A tiny gear motor swings a wiper over a camera's window. This part joins the arm to the motor's shaft. Datum: the shaft's axis and the face it comes out of; the parked arm points along −x.

- Shaft: 3 mm, with a flat 1 mm from its axis on the +y side, ending 7 mm above the face.
- Two screw heads, 3 mm across and 1.6 high, stand on the face at x ±4.5.
- Arm: a spring strip 5 mm wide and 0.4 thick, lying 8 mm above the face, held by two M1.6 screws 8 mm apart along x.
- The stroke is 125°, clockwise from parked as seen from outside, so the arm swings through +y. The motor finds its zero by running gently into a stop, and nothing else provides one. Stall torque 0.2 N m.
- Nothing above 12 mm.
- Wet, dusty air. 40 a year.

The hub is a small disc, 14 mm across and 6 high, turned from 6061 and powder-coated black. It sits from 2 to 8 mm above the face, so it clears the screw heads by 0.4 mm and carries the strip at the right height.

Those two heads can also serve as the end stops. A 1.48 mm hole, 4.9 mm from the axis, takes a pressed 1.5 mm pin that hangs below the hub. The pin meets one head at each end of the stroke, and its angle centres the 125° between them. The push between pin and head passes 4.5 mm from the axis, so at stall the pin sees 0.2 / 0.0045 = 44 N.

The bore is 3.02 mm. An M3 set screw from the +y side bears on the shaft's flat, which fixes the arm's angle and lets the hub come off. Two M1.6 threads, 8 mm apart, hold the strip. All the cross and face holes are drilled after turning. The bore, the pin's hole and the threads are plugged for the coating: powder lies 0.06 to 0.1 mm thick, and the bore has only 0.01 mm a side to spare.

CAD program (build123d, mm):

```python
"""Wiper hub."""

import math
from build123d import *

PRESS = 0.02
WIPER_BORE = 3.02
WIPER_SWEEP = 125
WIPER_HUB = 14
WIPER_LIFT = 2
WIPER_T = 6
LEAF_T = 0.4
LEAF_SCREWS = 8
PARK_PIN, PARK_R = 1.5, 4.9  # under the hub: it meets the head of a motor screw at each end of the stroke
Y = Vector(0, 1, 0)
Z = Vector(0, 0, 1)
DOWN = (Align.CENTER, Align.CENTER, Align.MAX)
BOTH = (-1, 1)


def sin(angle):
    return math.sin(math.radians(angle))


def cos(angle):
    return math.cos(math.radians(angle))


def spot(point, normal=Z, x=None):
    """A place on a face, with z along the face's normal."""
    return Plane(origin=point, z_dir=normal, x_dir=x).location


def outline(points):
    """A polygon; a third number rounds that corner."""
    area = sum(p[0] * q[1] - p[1] * q[0] for p, q in zip(points, points[1:] + points[:1]))
    with BuildSketch() as sketch:
        Polygon(*[p[:2] for p in (points if area > 0 else points[::-1])], align=None)
        for p in points:
            if len(p) > 2:
                fillet(sketch.vertices().sort_by_distance((p[0], p[1], 0))[0], p[2])
    return sketch.sketch


def turn(profile, mode=Mode.ADD):
    """Revolves (diameter, z) points about Z; a third number chamfers that corner."""
    corners, points = [Vector(p[0] / 2, p[1]) for p in profile], []
    for k, p in enumerate(profile):
        here, sides = corners[k], (corners[k - 1], corners[(k + 1) % len(corners)])
        points += [here + (q - here).normalized() * p[2] for q in sides] if len(p) > 2 else [here]
    revolve(Plane.XZ * outline([(p.X, p.Y) for p in points]), Axis.Z, mode=mode)


def drill(places, d, depth):
    with Locations(*places):
        Cylinder(d / 2, depth, align=DOWN, mode=Mode.SUBTRACT)


def sunk(places, depth):
    return [p * Location((0, 0, -depth)) for p in places]


HUB_TOP = WIPER_LIFT + WIPER_T
hub_screws = [Location((s * LEAF_SCREWS / 2, 0, HUB_TOP + LEAF_T)) for s in BOTH]
hub_set_screw = spot((0, WIPER_HUB / 2, WIPER_LIFT + WIPER_T / 2), Y)
park_pin = Location((PARK_R * sin(WIPER_SWEEP / 2), -PARK_R * cos(WIPER_SWEEP / 2), 0))

with BuildPart() as hub:
    turn([(WIPER_BORE, WIPER_LIFT), (WIPER_HUB, WIPER_LIFT, 0.3), (WIPER_HUB, HUB_TOP, 0.3), (WIPER_BORE, HUB_TOP)])
    drill(sunk(hub_screws, LEAF_T), 1.6, WIPER_T)
    drill([park_pin * Location((0, 0, HUB_TOP))], PARK_PIN - PRESS, WIPER_T)
    drill([hub_set_screw], 3, WIPER_HUB / 2 - 0.5)

result = hub.part
```
